This piece is the underside of a drone's detachable left outer wing, 850 mm long. Positions: outward from the joint, then aft of the leading edge at the joint.
- Wing section: chord 228 mm and thickness 31 mm at the joint, 180 and 23 mm at 660, then a rounded tip. It meets the upper skin on the chord's plane.
- Ribs support it at most 99 mm apart, the last at 668. Air load: 220 N/m² per g.
- Aileron, 434.7 mm long: hinge line from (214, 167) to (648, 143), its nose 2.1 mm ahead of that line.
- Servo cover 54 x 51 mm, corners R4, centred at (305, 111), parallel to the hinge.
- Round lamp lens, 53.7 mm, centred at (770, 30).
- A lock screw with a 7.6 mm head is reached at (23, 142).
- An airspeed probe's lead leaves at (160, 41).
- Sun, rain, 0 to 40 °C; 60 a year.

A large, smooth, shallow shell at 60 a year suits forming over a single plug. I take 0.8 mm polycarbonate sheet, which comes out at about 0.7 mm and takes knocks without cracking. Between ribs 99 mm apart, a flat strip of it held at both ends would give about 0.8 mm at 1 g; the curve of the section makes it stiffer.

Parting on the chord's plane leaves no undercut, so the skin lifts off the plug. The openings are routed afterwards. The one for the aileron leaves 0.8 mm at each end and 1.3 mm ahead of its nose, and runs out through the trailing edge. The servo cover gets 0.5 mm all round and the lens a 54.6 mm circle. Corners have the radius of the router, 2.2 mm, or 4.5 mm round the servo cover.

Two drilled holes remain: 8.5 mm for the lock screw and 6 mm for the probe's lead.

CAD program (FreeCAD, mm):

```python
"""Left lower panel skin.

x runs outward from the joint and y aft, from 80 mm behind the leading edge at the joint.
The finished piece lies on its rim with the wing's underside up, so there outward is -x.
"""

import math
import FreeCAD as App
import Part
from FreeCAD import Vector

WING_NOSE = -80
INCIDENCE = 1.5
SKIN_GAP = 0.3
HOLE_REACH, WINDOW_R = 5, 2.2  # of a drill each way from a skin; the router's corners
SPAN = 3500
PANEL_X = 900
TRAILING_T = 1.1
OUTER_SPAN, TIP_X, OUTER_Z = SPAN / 2 - PANEL_X, 660, -5
CAMBER = 0.22
WING_WALL = 0.7
# rows of a foil: x, nose, tail, z, thickness
OUTER_WING = ((0, WING_NOSE, 148, OUTER_Z, 31), (TIP_X, -77, 103, OUTER_Z, 23))
WING_TIP = (OUTER_WING[-1], *((x, nose, tail, OUTER_Z, thick) for x, nose, tail, thick in (
    (685, -76.5, 101.5, 22.6), (710, -74, 100, 22), (750, -62, 97, 20), (790, -35, 95, 17), (820, -3, 93, 13), (840, 32, 92, 8),
    (OUTER_SPAN, 64, 91, 2.2))))
TONGUE_PITCH = 46
TONGUE_Y = 62
LIGHT_AT = (770, -50, -3)
LIGHT_R = 27
PITOT_X = 160
PITOT_HOLE_Y = -39
PITOT_HOLE_D = 6
TONGUE_HOLE_D = 8.5
AILERON_ENDS, AILERON_HINGE_Y, AILERON_SERVO_X = (214, 648), (87, 63), 110
HINGE_DEPTH = 2.6
FLAP_NOSE = 2.1
FLAP_GAP = 1.3
FLAP_END_GAP = 0.8
SERVO_T = 10
LINK_L = 60
SERVO_COVER, SERVO_COVER_T, SERVO_COVER_SUNK = (-43, 11, -17, 34), 1, 1.4  # x and y from the middle of the servo arm's hub
X = Vector(1, 0, 0)
Y = Vector(0, 1, 0)
Z = Vector(0, 0, 1)
CORNERS = ((-1, -1), (1, -1), (1, 1), (-1, 1))


def solve(f, low, high):
    """Where f, which changes its sign once between low and high, is zero."""
    rising = f(high) > f(low)
    for _ in range(40):
        middle = (low + high) / 2
        low, high = (low, middle) if (f(middle) > 0) == rising else (middle, high)
    return low


def blend(rows, at, knots):
    """The row at a station, on curves that pass through the given rows and never overshoot them."""
    k = max([0] + [i for i in range(len(rows) - 1) if knots[i] <= at])
    rate = lambda i: [(b - a) / (knots[i + 1] - knots[i]) for a, b in zip(rows[i], rows[i + 1])]
    slope = lambda i: [2 * p * q / (p + q) if p * q > 0 else 0 for p, q in zip(rate(max(i - 1, 0)), rate(min(i, len(rows) - 2)))]
    h = knots[k + 1] - knots[k]
    t = (at - knots[k]) / h
    return [(1 + 2 * t) * (1 - t) ** 2 * a + t * (1 - t) ** 2 * h * p + t * t * (3 - 2 * t) * b + t * t * (t - 1) * h * q
            for a, b, p, q in zip(rows[k], rows[k + 1], slope(k), slope(k + 1))]


def steps(a, b, count):
    return [a + (b - a) * k / count for k in range(count + 1)]


def spline(points):
    curve = Part.BSplineCurve()
    curve.interpolate(Points=points, Parameters=[float(k) for k in range(len(points))])
    return curve.toShape()


def outward(surface, station, turn, step=0.001):
    """The normal of a surface that is given point by point, along its stations and round each section."""
    lengthwise = surface(station + step, turn) - surface(station - step, turn)
    return lengthwise.cross(surface(station, turn + step) - surface(station, turn - step)).normalize()


def under(surface, station, turn, depth, axis):
    """The point of a section, square to the axis, that lies so deep under the surface."""
    if not depth:
        return surface(station, turn)
    normal = outward(surface, station, turn)
    flat = normal - axis * normal.dot(axis)
    return surface(station, turn) - flat * (depth / flat.dot(flat))


def half_thickness(u):
    """Of a four-digit NACA section that is 1 thick, at the share u of its chord."""
    return 5 * (0.2969 * u ** 0.5 - 0.126 * u - 0.3516 * u ** 2 + 0.2843 * u ** 3 - 0.1036 * u ** 4)


def chord_z(row, y):
    return row[3] - (y - WING_NOSE) * math.tan(math.radians(INCIDENCE))


def foil_height(row, u, side):
    """The upper (1) or lower (-1) skin at the share u of the chord."""
    _, nose, tail, _, thick = row
    chord, camber = tail - nose, CAMBER * (thick - 2 * WING_WALL)
    half = thick * half_thickness(u) + TRAILING_T / 2 * u
    return chord_z(row, nose + u * chord) + 4 * camber * u * (1 - u) + side * half


def foil_knots(foil):
    knots = [0]
    for a, b in zip(foil, foil[1:]):
        knots.append(knots[-1] + math.hypot(b[0] - a[0], b[1] - a[1]))
    return knots


known_rows = {}


def foil_row(foil, x):
    if (foil, x) not in known_rows:
        knots = foil_knots(foil)
        station = solve(lambda s: blend(foil, s, knots)[0] - x, -20, knots[-1] + 20)
        known_rows[foil, x] = blend(foil, station, knots)
    return known_rows[foil, x]


def foil_point(foil, x, y, side):
    row = foil_row(foil, x)
    return Vector(x, y, foil_height(row, (y - row[1]) / (row[2] - row[1]), side))


def core_point(foil, x, turn):
    """The inside of a moulded wing, with z from its chord; turn runs from the lower trailing edge (-1) round the nose to the upper (1)."""
    _, nose, tail, _, thick = foil_row(foil, x)
    u, nose, thick = 1 - math.cos(turn * math.pi / 2), nose + WING_WALL, thick - 2 * WING_WALL
    return Vector(x, nose + u * (tail - nose), thick * (4 * CAMBER * u * (1 - u) + math.copysign(half_thickness(u), turn)))


def on_chord(foil, point):
    """A point whose z counts from the plane of a wing's chords."""
    return point + Z * chord_z(foil_row(foil, point.x), point.y)


def wing_point(foil, x, turn, depth=0):
    return on_chord(foil, under(lambda station, t: core_point(foil, station, t), x, turn, depth - WING_WALL, X))


def wing_arc(foil, x, start, end, depth, count=16):
    return [wing_point(foil, x, turn, depth) for turn in steps(start, end, count)]


def wing_stations(foil):
    knots = foil_knots(foil)
    return [blend(foil, s, knots)[0] for s in steps(0, knots[-1], 1 if len(knots) == 2 else 18)]


def lofted(sections):
    """The faces through sections, each a row of points."""
    return Part.makeLoft([Part.Wire([spline(points)]) for points in sections], False, False, False, 8).Faces


def outer_wing_surface(side, depth):
    panel, tip = ([wing_arc(foil, x, 0, side, depth) for x in wing_stations(foil)] for foil in (OUTER_WING, WING_TIP))
    return [*lofted(panel), *lofted([panel[-1], *tip[1:]])]


def sewn(faces):
    shape = Part.Compound(faces)
    shape.sewShape()
    return shape.Shells[0]


def border(shell):
    """The free edges of a shell, each along its own curve."""
    edges = [edge for face in shell.Faces for edge in face.Edges]
    free = [edge for edge in edges if sum(edge.isSame(other) for other in edges) == 1]
    for edge in free:
        edge.Orientation = "Forward"
    return free


def sheet(side):
    """The wall between a skin's outside and its inside."""
    outside, inside = sewn(outer_wing_surface(side, 0)), sewn(outer_wing_surface(side, WING_WALL))
    inner = border(inside)
    rims = [Part.makeRuledSurface(edge, min(inner, key=lambda other: (other.CenterOfMass - edge.CenterOfMass).Length))
            for edge in border(outside)]
    return Part.Solid(sewn([*outside.Faces, *inside.Faces, *rims]))


def window(plane, corners, radius):
    """A rounded opening through points on a skin, as the router sees it."""
    points = [plane.inverse().multVec(p) for p in corners]
    points = [Vector(p.x, p.y, -200) for p in points]
    block = Part.Face(Part.makePolygon(points + points[:1])).extrude(Z * 400)
    block = block.makeFillet(radius, [e for e in block.Edges if e.BoundBox.ZLength > 399])
    return block.transformed(plane.toMatrix())


def hinge():
    """The hinge's frame (x along the wire, y aft and parallel to the servo's cover), the flap's length, and the servo's place in that frame."""
    start, end = (foil_point(OUTER_WING, x, y, 1) - Z * HINGE_DEPTH for x, y in zip(AILERON_ENDS, AILERON_HINGE_Y))
    length = (end - start).Length
    wire = (end - start) * (1 / length)
    middle = start + wire * (AILERON_SERVO_X + (SERVO_COVER[0] + SERVO_COVER[1]) / 2)
    skin = lambda dy: foil_point(OUTER_WING, middle.x, middle.y - LINK_L + (SERVO_COVER[2] + SERVO_COVER[3]) / 2 + dy, -1)
    normal = wire.cross(skin(20) - skin(-20)).normalize()
    frame = App.Placement(start, App.Rotation(wire, normal.cross(wire), normal, "ZXY"))
    z = frame.inverse().multVec(skin(0)).z + SERVO_COVER_SUNK + SERVO_T / 2
    return frame, length, Vector(AILERON_SERVO_X, -math.sqrt(LINK_L ** 2 - z ** 2), z)


def skin_hole(d, x, y):
    """A drill through the lower skin."""
    return Part.makeCylinder(d / 2, 2 * HOLE_REACH, foil_point(OUTER_WING, x, y, -1) - Z * HOLE_REACH)


def outer_skin(side):
    """It is cut out for aileron and lens, and below for the servo's cover."""
    plane = App.Placement(Vector(0, 0, chord_z(OUTER_WING[0], 0)), App.Rotation(X, -INCIDENCE))
    at, length, servo = hinge()
    ends = (-FLAP_END_GAP, length + FLAP_END_GAP)
    heights = [at.inverse().multVec(foil_point(OUTER_WING, x, y, side)).z for x, y in zip(AILERON_ENDS, AILERON_HINGE_Y)]
    aileron = [at.multVec(Vector(ends[x > 0], 60 if y > 0 else -FLAP_NOSE - FLAP_GAP, heights[x > 0])) for x, y in CORNERS]
    cover = [at.multVec(servo + Vector(SERVO_COVER[x > 0] + x * 0.5, SERVO_COVER[2 + (y > 0)] + y * 0.5, -SERVO_T / 2 - SERVO_COVER_T))
             for x, y in CORNERS]
    centre = plane.inverse().multVec(Vector(*LIGHT_AT))
    lens = Part.makeCylinder(LIGHT_R + SKIN_GAP, 400, Vector(centre.x, centre.y, -200)).transformed(plane.toMatrix())
    openings = [window(plane, aileron, WINDOW_R), lens, window(plane, cover, 4.5)]
    holes = [skin_hole(TONGUE_HOLE_D, TONGUE_PITCH / 2, TONGUE_Y), skin_hole(PITOT_HOLE_D, PITOT_X, PITOT_HOLE_Y)]
    shell = sheet(side)
    for tool in openings + holes:
        shell = shell.cut(tool)
    # as a piece it lies on its rim, so a lower one is turned over
    rim = plane * App.Placement(Vector(0, 0, 0), App.Rotation(Y, 180))
    return shell.transformed(rim.inverse().toMatrix())


result = outer_skin(-1)
Part.show(result)
```
